- Job: one of two upright plates, at x ±68, that hang a drone's fuselage on its wing tubes. Positions are (y, z) from the floor under the rotor centre.
- Wing sleeves: 32 across at (-35.2, 319.0) and 22 across at (-120.1, 315.3). They are set by a gauge and then bonded, so each needs 0.4 of play.
- End frames, 3 thick, at y -606 and 220; both accept tabs from z 274 to 292.
- Middle frames, 3 thick, at y -56 and -290, slotted from z 285 upward. The plate is lowered onto them.
- A battery socket at y 120 and a fuse at y 40, each on two M3 tee nuts, with barrels 4 across, at z 276 and 308.
- Lead clips for 4.8 holes at y 0 and 62, z 274.5.
- Ceiling: z 345 between y -130 and 0.
- Load at 3.5 g: 309 N upward per plate, as the sum of both sleeves. The drone balances at y 0, ahead of both, so the front sleeve pushes up with more than that and the rear one pulls down.
- 200 a year.

A long flat part with exact holes suits laser-cut plywood, 3 mm thick. One outline serves both sides, since it has no handed features.

The plate is 76 high at the wing, from z 268 to 344, and tapers toward both ends, where the load is small. Tabs enter the end frames. Two 3.3 mm slots from below meet the middle frames at z 285.

The sleeve holes are 32.4 and 22.4, which leaves the gauge free to set the tubes. The sleeves are 84.9 apart, and the weight acts 120.1 ahead of the rear one. So the front sleeve pushes up with 309 x 120.1/84.9 = 437 N, and the rear one pulls down with 128 N. The front hole bears at 437/(32 x 3) = 4.6 MPa.

The strip above that hole is the weak spot. Under a top at z 341 it would be 5.8 mm high. With no help from the glue below the tube, it would then shear at 437/(2 x 5.8 x 3) = 12.6 MPa, more than the 9.5 MPa or so that birch plywood stands. So the top stands at z 344 between y -130 and 0, 1 mm below the ceiling. The strip is then 8.8 mm high and shears at 437/(2 x 8.8 x 3) = 8.3 MPa, still close to what plywood stands. The bond all round the sleeve must share the load, and a proof test should show it. Seven windows away from the sleeves save weight.

CAD program (OpenSCAD, mm):

```openscad
// Side plate. The slotted longeron that carries the wing sleeves, drawn flat as (y, z).

$fn = 96;
eps = 0.1;

SLIP = 0.3;  // play of a slot or socket that is printed, formed or cut by laser
PLY = 3;
TEE_NUT = 4;  // barrel diameter
BATTERY_FRAME = 220;
MAIN_FRAME = -56;
WING_FRAME = -290;
REAR_FRAME = -606;
SIDE_FOOT = 268;
SIDE_LAP = 285;
SIDE_TAB = [274, 292];
SIDE_TOP = [[REAR_FRAME, 300], [-330, 312], [-130, 344], [0, 344], [BATTERY_FRAME, 305]];  // the strip above the main sleeve takes its push in shear
CLIP_YS = [62, 0];
CLIP_Z = 274.5;
CLIP_HOLE = 4.8;
WING_AT = [63, 316];
INCIDENCE = 2.5;
TUBE_Z = 7.3;
MAIN_Y = -98;
MAIN_SLEEVE = 32;
REAR_Y = -183;
REAR_SLEEVE = 22;
SLEEVE_FLOAT = 0.4;  // play of every sleeve in its seats: one gauge sets all sleeves and tongues while they are bonded

SLEEVES = [[MAIN_Y, MAIN_SLEEVE], [REAR_Y, REAR_SLEEVE]];
BATTERY_SOCKET = [120, 292];
FUSE = [40, 292];
SIDE_UNITS = [[BATTERY_SOCKET, 32], [FUSE, 32]];  // place, and pitch of the two screws
WINDOWS = [  // ys, z, height
    [[-555, -490, -425, -360], 286, 16],
    [[-245, -180], 294, 28],
    [[175], 289, 20],
];

rear = REAR_FRAME + PLY / 2;
front = BATTERY_FRAME - PLY / 2;
top = [for (p = SIDE_TOP) [min(max(p[0], rear), front), p[1]]];

module rounded_rectangle(width, height, r) {
    offset(r = r)
        square([width - 2 * r, height - 2 * r], center = true);
}

module outline() {
    polygon(concat(
        [[rear, SIDE_FOOT], [front, SIDE_FOOT]],
        [for (i = [len(top) - 1 : -1 : 0]) top[i]]
    ));
    for (y = [rear, front])
        translate([y, (SIDE_TAB[0] + SIDE_TAB[1]) / 2])
            square([2 * PLY, SIDE_TAB[1] - SIDE_TAB[0]], center = true);
}

module frame_slots() {
    for (y = [MAIN_FRAME, WING_FRAME])
        translate([y, SIDE_LAP - 15])
            square([PLY + SLIP, 30], center = true);
}

module sleeve_seats() {
    translate(WING_AT)
        rotate(INCIDENCE)
            for (s = SLEEVES)
                translate([s[0], TUBE_Z])
                    circle(d = s[1] + SLEEVE_FLOAT);
}

module windows() {
    for (w = WINDOWS, y = w[0])
        translate([y, w[1]])
            rounded_rectangle(52, w[2], 6);
}

module unit_holes() {
    for (u = SIDE_UNITS, side = [-1, 1])
        translate(u[0] + [0, side * u[1] / 2])
            circle(d = TEE_NUT);
}

module clip_holes() {
    for (y = CLIP_YS)
        translate([y, CLIP_Z])
            circle(d = CLIP_HOLE);
}

linear_extrude(height = PLY, center = true)
    difference() {
        outline();
        frame_slots();
        sleeve_seats();
        windows();
        unit_holes();
        clip_holes();
    }
```
